- Mounts a small servo motor in a robot's wrist and lets its belt be tensioned.
- Datum: motor shaft at mid-travel, on the seat; x is the belt's direction.
- Motor, below the seat: 60 square, Ø50 pilot 3 high, four 5.5 mm holes on Ø70 at 45° in an 8 mm flange.
- Seat: a milled pocket around an opening that reaches y = ±38. M4 threads at (±14, ±42), for M4x14 socket screws on washers of Ø9 × 0.8.
- Pocket walls: x = ±35 and y = ±50, with corners cut from (25, 50) to (35, 34) and then rounded to a radius of 7.
- The pulley's flange turns 19 above the seat.
- Travel: 2 mm each way.
- Belt pull on the shaft: about 340 N at peak.
- Enclosed and dry. Quantity: 1000 a year, two per robot.

The plate bridges the opening, holds the motor from above and slides to tension the belt. I cut it by laser from 6.35 mm S235. The M5 motor screws then get 6 mm of thread in the plate itself, with no nuts on the belt's side.

The outline is 64 × 98 mm with cut corners. At the end of its 2 mm travel it still clears the pocket's walls by 1 mm and its rounded corners by 0.76 mm. Four slots, 4.8 × 8.8 mm, run along the belt and give the M4 screws slightly more than the travel asked for. Friction holds the setting: four screws at 4 kN and a coefficient of 0.15 resist 2.4 kN, against 340 N of belt pull.

A 50.4 mm hole takes the motor's pilot and lets the pulley's hub through. The plate is symmetrical, so it fits either motor. Threads are tapped after cutting, and zinc keeps rust off.

The model, in CadQuery:

```python
"""Motor plate."""

import cadquery as cq

MOTOR_PILOT, MOTOR_PITCH_CIRCLE, MOTOR_SCREW = 50, 70, 5
MOTOR_PLATE = [(32, 33), (22, 49), (-22, 49), (-32, 33), (-32, -33), (-22, -49), (22, -49), (32, -33)]
MOTOR_PLATE_CORNER = 3
MOTOR_PLATE_SHEET, TENSION = 6.35, 2


def make_motor_plate():
    return (
        cq.Workplane("XY")
        .polyline(MOTOR_PLATE)
        .close()
        .extrude(MOTOR_PLATE_SHEET)
        .edges("|Z")
        .fillet(MOTOR_PLATE_CORNER)
        .faces(">Z")
        .workplane(origin=(0, 0, 0))
        .hole(MOTOR_PILOT + 0.4)
        # slots for the plate's screws, along the belt's tension
        .rarray(2 * 14, 2 * 42, 2, 2)
        .slot2D(2 * (TENSION + 2.4), 2 * 2.4)
        .cutThruAll()
        # tapped holes for the motor, at the thread's full diameter
        .polarArray(MOTOR_PITCH_CIRCLE / 2, 45, 360, 4)
        .hole(MOTOR_SCREW)
    )


result = make_motor_plate()
```
